The operator watches the print through a window in each side wall of the heated cabinet. This piece closes one window from outside.

From the window's centre: the opening is 308 mm wide and 254 mm high, its four corners cut off at 45° by 19.5 mm. Four M3 threads in the 1.5 mm steel wall lie at x = ±159 mm, y = ±75 mm.

Air inside reaches 70 °C, the room is at about 20 °C, and the steel stays cooler than the pane. Nothing presses on the window but a hand. It should keep warm air in, be easy to see through and come off for cleaning. Two go on each printer, which makes 800 a year.

Transparent, warm on one face and only lightly loaded: 3 mm amber acrylic serves, since it softens near 100 °C. The laser cuts it to shape and leaves the edge smooth.

The pane is 331 × 275 mm with 24.5 mm clipped corners. It laps the wall by 11.5 mm at the sides, 10.5 mm above and below, and 12 mm across the corners, so the joint is covered all round without a seal.

Heat sets the hole size. Acrylic grows about 70 millionths per kelvin, steel 12. At worst the pane warms by the full 50 K and the steel, with the room on its outer face, by half of that; over 318 mm between screws the pane then grows 1.0 mm more, or 0.51 mm at each end. Holes of 4.2 mm give an M3 screw 0.6 mm of play each way, so the warm pane can slide under the heads and does not crack.

The model, in OpenSCAD:

```openscad
// Side pane.

$fn = 96;

pane = 3;
pane_hole = 4.2;  // for M3; a warm pane grows up to 1 more than the steel
sides = [-1, 1];  // either side of the centre, along x and y
window_pane = [331, 275, 24.5];
window_screws = [for (i = sides, j = sides) [i * 159, j * 75]];

// Round holes in a sketch.
module holes(points, d) {
    for (point = points)
        translate(point)
            circle(d = d);
}

function clipped(wide, high, corner) =
    let (half = [
        [wide / 2, corner - high / 2],
        [wide / 2, high / 2 - corner],
        [wide / 2 - corner, high / 2],
        [corner - wide / 2, high / 2]
    ])
    [for (s = [1, -1], p = half) s * p];

linear_extrude(pane)
    difference() {
        polygon(clipped(window_pane[0], window_pane[1], window_pane[2]));
        holes(window_screws, pane_hole);
    }
```
